A follower roller runs between a hardened cam, 6.2 mm wide, and a fixed steel journal 7 mm in diameter and 7.0 mm long between its shoulders. It carries up to 444 N while the cam makes half a turn, for 50,000 closings in warm air and without service. The cam is laid out for a roller radius of 7 mm, and with two in each product 12,000 are needed a year.

The load is high for the size but the movement is slow and short, so a plain bore serves and a needle bearing would only add cost. Pressure in the bore is about 444 / (7 × 6) = 11 MPa.

I press the roller from steel powder, sinter it, harden it against the cam's line contact and soak it in oil. The pores hold the oil, which suits a place that nobody services.

The outside is 14 mm and the bore 7.1 mm, so the wall is a solid 3.45 mm. The width of 6.6 mm leaves 0.4 mm of total side play on the journal and is a little more than the cam's. All four edges have a small chamfer that ends in a 0.2 mm flat, so that the punches have no knife edge.

CAD program (FreeCAD, mm):

```python
"""Roller."""

import FreeCAD as App
import Part
from FreeCAD import Vector

PRESSED_EDGE = (0.3, 0.2)  # chamfer of a sintered piece, and the flat in which it ends
ROLLER_D = 14
ROLLER_W = 6.6
JOURNAL_D = 7
PIN_PLAY = 0.1
ROLLER_BORE = JOURNAL_D + PIN_PLAY


def turned(profile):
    """A round piece from its half section (radius, z)."""
    points = [Vector(r, 0, z) for r, z in profile]
    face = Part.Face(Part.makePolygon(points + points[:1]))
    return face.revolve(Vector(0, 0, 0), Vector(0, 0, 1), 360)


def pressed_wall(d, z0, z1, into):
    """A sintered piece's round wall from z0 to z1, with its broken edges; the metal lies inside (into = -1) or outside (+1)."""
    c, land = PRESSED_EDGE
    edge = [(d / 2 + into * (land + c), 0), (d / 2 + into * land, c), (d / 2, c)]
    return [*[(r, z0 + dz) for r, dz in edge], *[(r, z1 - dz) for r, dz in edge[::-1]]]


half = ROLLER_W / 2

result = turned([*pressed_wall(ROLLER_D, -half, half, -1), *pressed_wall(ROLLER_BORE, -half, half, 1)[::-1]])
Part.show(result)
```
